Between the flat covers of an electrical bench instrument and its shaped front panel runs a visible collar, which has to line both up. With x from the centre line, y back from the frame's front plane and z up from the bench, the housing is 171 mm wide and 362 high, its top corners cut by 12 mm, its chin 136 mm wide at z 15 and sloping out to the full width at z 24; the panel's seam runs from y −4 at z 26 to −48 at z 82, −49 at z 257 and −9 at the top. Screws of 4.2 mm pass at x ±70, z 37 and x ±50, z 332, from the frame at y 0 into panel posts that end at y −2.5; 2.9 mm screws hold two edge strips at x ±75, z 351.5; the frame reaches x ±81 inside, and panel ribs reach x ±82.8 at z 175, 210 and 245. 1,500 a year, wiped with ethanol.

A seam that changes depth from 4 to 49 mm round the housing would be awkward in sheet, and 1,500 a year carries a mould. The material is flame-retardant PC-ABS, since mains parts lie inside.

The collar is an open ring that leaves its mould along y. Outside and inside both have 0.5° of draft, so the wall goes from 2.9 mm at the covers to about 2.0 mm at the deepest part of the seam. It clears the frame by 1.6 mm at the rear, and the panel's ribs by 0.2 mm, which keeps the seam in line.

Four corner lugs, 2.5 mm thick, fill the space between frame and panel posts. The long screws pass through 4.6 mm holes and clamp them there, so the collar needs no threads of its own. The same upper lugs hold the edge strips. Between the lugs the ring stays open, but for a ledge that stands 3.1 mm below the top wall and joins the upper two.

The part in CadQuery (millimetres):

```python
"""Bezel."""

from math import radians, tan
import cadquery as cq

HALF = 85.5
TOP = 362
CORNER = 12
CHIN_Z, CHIN_X, FLOOR = 15, 68, 24
WALL, DRAFT = 2.5, 0.5
SEAM = (-4, 0), (-4, 26), (-48, 82), (-49, 257), (6, 400)
BEZEL_SCREWS = [(s * x, z) for x, z in ((70, 37), (50, 332)) for s in (1, -1)]
PORT_X, PORT_Z = 75, 351.5  # screw port of the edge strips


def section(shrink, y=0):
    half = [(CHIN_X, CHIN_Z), (HALF, FLOOR), (HALF, TOP - CORNER), (HALF - CORNER, TOP)]
    profile = (
        cq.Workplane("XZ")
        .workplane(offset=y)
        .polyline(half + [(-x, z) for x, z in half[::-1]])
        .close()
    )
    return profile.offset2D(-shrink, "intersection") if shrink else profile


def outline(inset, taper=DRAFT):
    """The housing's front outline, drawn forward with draft."""
    wires = [section(inset + y * tan(radians(taper)), y).val() for y in (0, 70)]
    return cq.Workplane(obj=cq.Solid.makeLoft(wires, True))


def behind_seam():
    return (
        cq.Workplane("YZ")
        .polyline([(SEAM[0][0], -50), (60, -50), (60, TOP + 60), (SEAM[-1][0], TOP + 60), *SEAM[::-1]])
        .close()
        .extrude(HALF + 60, both=True)
    )


middle = cq.Workplane("XZ", origin=(0, 0, TOP / 2 + 4))
lugs = (
    section(1)
    .extrude(WALL)
    .cut(middle.rect(2 * HALF, 274).extrude(WALL))
    .cut(middle.rect(86, 342).extrude(WALL).edges("|Y").fillet(5))
    .cut(cq.Workplane("XZ").pushPoints(BEZEL_SCREWS).circle(2.3).extrude(WALL))
    .cut(cq.Workplane("XZ").pushPoints([(PORT_X, PORT_Z), (-PORT_X, PORT_Z)]).circle(1.6).extrude(WALL))
)

bezel = outline(0).intersect(behind_seam()).cut(outline(2.9, -DRAFT)).union(lugs)

result = bezel
```
